- Job: a pair holds a bearing's inner ring in the middle between two cast ears, at the end of a robot's balancer rod.
- Datum: the bearing's side face.
- Bearing: 40 × 68 × 38 mm. Only its inner ring may be touched, inside 50 mm diameter.
- Pin: 40 mm, pushed through by hand.
- Ears: 60 mm apart as cast, so the gap varies from arm to arm. The pair leaves 0.6 mm of end play in all.
- The rod's eye has a 68 mm bore that runs 7 mm past the bearing on each side and rocks round the spacer.
- Load: light side forces; the rod's pull goes through the pin.
- Dust and wash-down.
- 600 a year.

Length comes first: (60 − 38 − 0.6) / 2 = 10.7 mm. The gap between the ears is cast, so each pair is faced to suit its arm. That is a quick cut on a plain turned ring, and cheaper than machining inside a deep slot. But facing only shortens, and a ring turned to 10.7 mm has nothing to spare: between ears 61 mm apart, a pair would leave 1.6 mm of end play instead of 0.6. So the model below is the blank, turned 12 mm long, which serves gaps up to 62.6 mm. The wide end is then faced until the ring measures (gap − 38.6) / 2, and its edges are broken again.

The face toward the bearing is only 48 mm across for the first 2 mm, so it presses on the inner ring and stays clear of the moving outer parts. Beyond that the ring widens to 67.4 mm. It then nearly fills the mouth of the eye's bore, with 0.3 mm all round, and keeps coarse dirt from the bearing without rubbing.

The bore is 40.1 mm, so the pin slides through both spacers by hand. C45 bar is hard enough for the light side load and turns cleanly.

The model, in FreeCAD:

```python
"""Eye spacer."""

import FreeCAD as App
import Part
from FreeCAD import Vector

LEAD_IN = 0.8

BALANCER_PIN = 40
BALANCER_BEARING = (BALANCER_PIN, 68, 38)
TRUNNION_SHOULDER = 48
EYE_SLOT = 60

EYE_END_PLAY = 0.6
EYE_SPACER_STOCK = 1.3  # left on the wide end, which is faced to suit the cast slot, up to 62.6 wide
EYE_SPACER_LENGTH = (EYE_SLOT - BALANCER_BEARING[2] - EYE_END_PLAY) / 2 + EYE_SPACER_STOCK  # the blank's: a pair sits in the balancer's eye, and holds the inner ring between the ears
STEP_Z = 2

shoulder = Part.makeCylinder(TRUNNION_SHOULDER / 2, STEP_Z)
flange = Part.makeCylinder((BALANCER_BEARING[1] - 0.6) / 2, EYE_SPACER_LENGTH - STEP_Z, Vector(0, 0, STEP_Z))
bore = Part.makeCylinder((BALANCER_PIN + 0.1) / 2, EYE_SPACER_LENGTH)
piece = shoulder.fuse(flange).cut(bore).removeSplitter()

# Lead-ins on every round edge but the inside corner where the shoulder meets the flange
lead_ins = [
    e for e in piece.Edges
    if isinstance(e.Curve, Part.Circle)
    and not (abs(e.CenterOfMass.z - STEP_Z) < 1e-4 and abs(e.Curve.Radius - TRUNNION_SHOULDER / 2) < 1e-4)
]
result = piece.makeChamfer(LEAD_IN, lead_ins)
Part.show(result)
```
